Each of two forearm supports is swung by a small pinion through a toothed piece on its hub. That piece is yours: 80 a year, the same for left and right, where it lies the other way up.

From the pivot, with 0° along the arm: the hub is 70 mm across and has M5 threads at 60, 180 and 300° and 6 mm dowels at ±20°, all on a 58.5 mm circle. A nut, 36 across flats, stands up in the middle. The pinion has 18 teeth of module 1.5, is 16 mm wide, and sits 63 mm from the pivot at 90°. The arm swings so that the pinion meets the piece from 88° to 137°.

A 10 mm stop pin is held at 38 mm radius, 128°. A fixed guard stands at 52 mm radius. The drive's clutch slips at 128 N m on the arm.

A centre distance of 63 mm with an 18-tooth pinion gives 66 teeth on a full wheel, and its 51 mm tip radius passes the guard by 1 mm. The swing of 49° uses only 9 pitches, so I keep 13 teeth, with at least one spare at each end, and a 70 mm ring over the hub.

At 128 N m the teeth carry 2.6 kN. Over 16 mm of face, module 1.5 and a form factor of 0.42, that is about 260 MPa, so the material is C45 with hardened teeth. The blank is milled and the teeth are hobbed.

The dowels pass the torque and also centre the piece; the three screws only clamp. At the brief's ±20° the dowels are too close together: they stand 20 mm apart, both on one side of the pivot. With the pinion at 137°, the tooth force, 2.8 kN with its radial share, turns the piece about them with 198 N m and puts up to 10.5 kN or 370 MPa on one dowel, too much for an unhardened pin. So I put them at ±90° on the same circle; 58.5 mm apart, they carry at most 3.6 kN or 126 MPa each. I ask the hub's designer to move its two 6 mm dowel holes to ±90° as well, since the piece doesn't fit a hub with dowels at ±20°. Hardening moves the holes, so those for dowels and stop pin are ground afterwards.

The 45 mm bore clears the nut's corners. Screws and dowels mirror about the arm's line, so the piece also fits when turned over.

The part in CadQuery (millimetres):

```python
"""Sector."""

import math
import cadquery as cq

CLEARANCE = {3: 3.4, 4: 4.5, 5: 5.5, 6: 6.6, 8: 9, 10: 11}
DOWEL = (6, 20)
ROOT_RADIUS = 35
SECTOR_BORE = 45
SECTOR_CIRCLE = 58.5
SECTOR_THICK = 16
SECTOR_SPAN = (13.5, 26.5)
MODULE = 1.5
SECTOR_TEETH = 66
BACKLASH = 0.1
SWING_STOP = (10, 38, 128)
SECTOR_DOWELS = (-90, 90)  # on opposite sides of the pivot, as they also centre the piece; the hub's must move to match
ORIGIN = [(0, 0)]


def polar(length, angle):
    return length * math.cos(math.radians(angle)), length * math.sin(math.radians(angle))


def ring_of(count, circle, first=0):
    return [polar(circle / 2, first + 360 * k / count) for k in range(count)]


def tooth_gap(teeth, thick):
    """An involute gap, centred on the x axis."""
    pitch = MODULE * teeth / 2
    base, root = pitch * math.cos(math.radians(20)), pitch - 1.25 * MODULE

    def involute(radius):
        angle = math.acos(min(1, base / radius))
        return math.degrees(math.tan(angle) - angle)

    radii = [root + (pitch + 1.2 * MODULE - root) * k / 5 for k in range(6)]
    halves = [90 / teeth + math.degrees(BACKLASH / 2 / pitch) + involute(r) - involute(pitch) for r in radii]
    right = [polar(r, -half) for r, half in zip(radii, halves)]
    left = [polar(r, half) for r, half in zip(radii, halves)][::-1]
    return (
        cq.Workplane("XY")
        .moveTo(*right[0])
        .spline(right[1:], includeCurrent=True)
        .lineTo(*left[0])
        .spline(left[1:], includeCurrent=True)
        .close()
        .extrude(thick)
    )


SECTOR_SCREWS, DOWEL_SPOTS = ring_of(3, SECTOR_CIRCLE, 60), [polar(SECTOR_CIRCLE / 2, angle) for angle in SECTOR_DOWELS]

first, last = (k * 360 / SECTOR_TEETH for k in SECTOR_SPAN)
wedge = cq.Workplane("XY").polyline([(0, 0), polar(80, first), polar(80, last)]).close().extrude(SECTOR_THICK)

sector = (
    cq.Workplane("XY")
    .circle(MODULE * (SECTOR_TEETH + 2) / 2)
    .extrude(SECTOR_THICK)
    .intersect(wedge)
    .union(cq.Workplane("XY").circle(ROOT_RADIUS).extrude(SECTOR_THICK))
)
sector = (
    sector.edges("|Z")
    .filter(lambda e: e.Center().y > 1 and math.hypot(e.Center().x, e.Center().y) < ROOT_RADIUS + 1)
    .fillet(5.5)
)

for diameter, spots in (
    (SECTOR_BORE, ORIGIN),
    (CLEARANCE[5], SECTOR_SCREWS),
    (DOWEL[0], DOWEL_SPOTS),
    (SWING_STOP[0], [polar(*SWING_STOP[1:])]),
):
    sector = sector.cut(cq.Workplane("XY").pushPoints(spots).circle(diameter / 2).extrude(SECTOR_THICK))

gap = tooth_gap(SECTOR_TEETH, SECTOR_THICK)
for k in range(int(SECTOR_SPAN[0]), int(SECTOR_SPAN[1]) + 1):
    sector = sector.cut(gap.rotate((0, 0, 0), (0, 0, 1), (k + 0.5) * 360 / SECTOR_TEETH))

result = sector
```
